Please design the upright that ties a steering column together and passes its load to the frame. Two stand in each column, on centre lines 59 mm either side of the steering axis.

Each is welded between a foot plate and a deck plate 240 mm above it. Between the pair sit bearing housings of 75 mm diameter, on the axis. A clamp pad 15 mm thick and 132 mm tall is welded to the post's front, its top level with the deck; the pad's outer face must lie 40 mm in front of the axis, against the frame beam. Nothing may stand more than 78 mm sideways from the axis.

When a furrow pushes the wheel, the foot plate pushes each post sideways with 1.4 kN. Muddy, hosed daily. 400 a year.

The post is a short cantilever: the pad holds its upper 132 mm, and the foot plate pushes on the free 108 mm below. That gives 1,400 x 0.108 = 151 N m sideways.

A 50 x 25 x 2 tube fits the space. With the 25 mm side across, it leaves 9 mm to the bearing housing for welding and ends 71.5 mm from the axis. With the 50 mm side fore and aft, its front face is 25 mm from the axis, which is what the 15 mm pad needs.

In its weaker direction the tube has 2,250 mm³, so the stress is about 67 MPa. S235 is enough. Solid bar would add weight and no useful strength.

There are no holes: the clamp screws end in the pad. The post is a plain saw cut, 240 mm long and square at both ends, because its length sets how parallel the two plates stand.

CAD program (FreeCAD, mm):

```python
"""Column post, lying along x about its own middle; y is fore and aft, z is sideways."""

import FreeCAD as App
import Part
from FreeCAD import Vector

COLUMN_BOTTOM = 785
DECK_Z = 1031
FOOT_T = 6
POST = (50, 25, 2)
POST_L = DECK_Z - COLUMN_BOTTOM - FOOT_T


def rounded_bar(length, w, h, r):
    """A bar along x about the origin, its four long edges rounded."""
    bar = Part.makeBox(length, w, h, Vector(-length / 2, -w / 2, -h / 2))
    long_edges = [e for e in bar.Edges if e.BoundBox.XLength > length / 2]
    return bar.makeFillet(r, long_edges)


section = POST
length = POST_L

w, h, wall = section
outer = rounded_bar(length, w, h, 2 * wall)
inner = rounded_bar(length, w - 2 * wall, h - 2 * wall, wall)

result = outer.cut(inner)
Part.show(result)
```
